A walking robot's foot rolls ±28° about the ends of an aluminium ankle bar. This part fixes into the bar's end and is what the foot turns on; each robot has four, so 2,400 a year.

The bar's end is flat, with a 4-40 thread on its axis. At one end the thread opens into a slot after 3.1 mm, where a leg link swings. Nothing may reach deeper than 5 mm there.

The foot's prong is 4.34 mm thick and has a plain nickel-plated bore of 3.9 mm. It stands within 0.13 mm of the bar's end. The foot is set over the bar first, so this part has to go in through the bore, and it shouldn't stand out of the prong afterwards. An owner fits it with a hand tool at 0.1 N m. It carries up to 3 N.

Since the part must pass through the 3.9 mm bore, its head can't be wider than its bearing. So the head is the bearing: a plain cylinder of 3.78 mm, 4.2 mm long, which ends inside the prong. No stock shoulder screw has that shape, and I turn it from 303 stainless, which cuts well and runs cleanly on nickel.

The drive has to be inside the head. A hexagon socket for a 1.5 mm key, 1.8 mm deep, is broached over a drilled hole and leaves 1 mm of wall at its corners.

The 4-40 end is 3.9 mm long, so it reaches through all the metal before the slot and stays clear of the link. A relief of 2.1 mm diameter under the head lets the shoulder seat flat on the bar. That is the weakest section. 3 N at 2.1 mm bends it with about 7 MPa, but tightening loads it far more. At 0.1 N m the thread pulls with about 180 N, or 51 MPa, and if the whole torque twisted the relief, that would add 55 MPa of shear. Together they come to about 110 MPa, under half of the 240 MPa or so at which 303 yields.

The model, in CadQuery:

```python
"""Ankle screw."""

from math import cos, radians, tan
import cadquery as cq

UNC4 = 2.845
LEAD_IN = 0.3
JOURNAL_D, JOURNAL_L, JOURNAL_THREAD_L = 3.78, 4.2, 3.9  # the head's diameter and length, the 4-40 end's length
JOURNAL_KEY, JOURNAL_KEY_DRILL, JOURNAL_KEY_DEPTH = 1.53, 1.55, 1.8  # 1.5 mm hexagon key
RELIEF_D = 2.1
JOURNAL_RELIEF = 0.9
KEY_CHIP_ROOM = 0.3


def half_section(*points):
    """Half of a round piece's section, as (radius, z), to be revolved about z."""
    return cq.Workplane("XZ").polyline(points).close()


def drilled(d, depth, thread_d=None, thread=0):
    """A blind hole below z = 0 with the drill's point, and the thread in it."""
    mouth = [(thread_d / 2, 0), (thread_d / 2, -thread), (d / 2, -thread)] if thread else [(d / 2, 0)]
    return half_section(
        (0, 0), *mouth, (d / 2, -depth), (0, -depth - d / 2 / tan(radians(59)))
    ).revolve(360, (0, 0, 0), (0, 1, 0))


def threaded_end(length, relief):
    """The 4-40 end of a screw, from its tip to the relief under the shoulder at z = 0."""
    point = (UNC4 - RELIEF_D) / 2
    return [(0, -length), (RELIEF_D / 2, -length), (UNC4 / 2, point - length), (UNC4 / 2, -relief), (RELIEF_D / 2, -relief), (RELIEF_D / 2, 0)]


screw = half_section(
    *threaded_end(JOURNAL_THREAD_L, JOURNAL_RELIEF),
    (JOURNAL_D / 2, 0),
    (JOURNAL_D / 2, JOURNAL_L - LEAD_IN),
    (JOURNAL_D / 2 - LEAD_IN, JOURNAL_L),
    (0, JOURNAL_L),
).revolve(360, (0, 0, 0), (0, 1, 0))

screw = screw.cut(drilled(JOURNAL_KEY_DRILL, JOURNAL_KEY_DEPTH + KEY_CHIP_ROOM).translate((0, 0, JOURNAL_L)))

key = (
    cq.Workplane("XY")
    .workplane(offset=JOURNAL_L)
    .polygon(6, JOURNAL_KEY / cos(radians(30)))
    .extrude(-JOURNAL_KEY_DEPTH)
)

result = screw.cut(key)
```
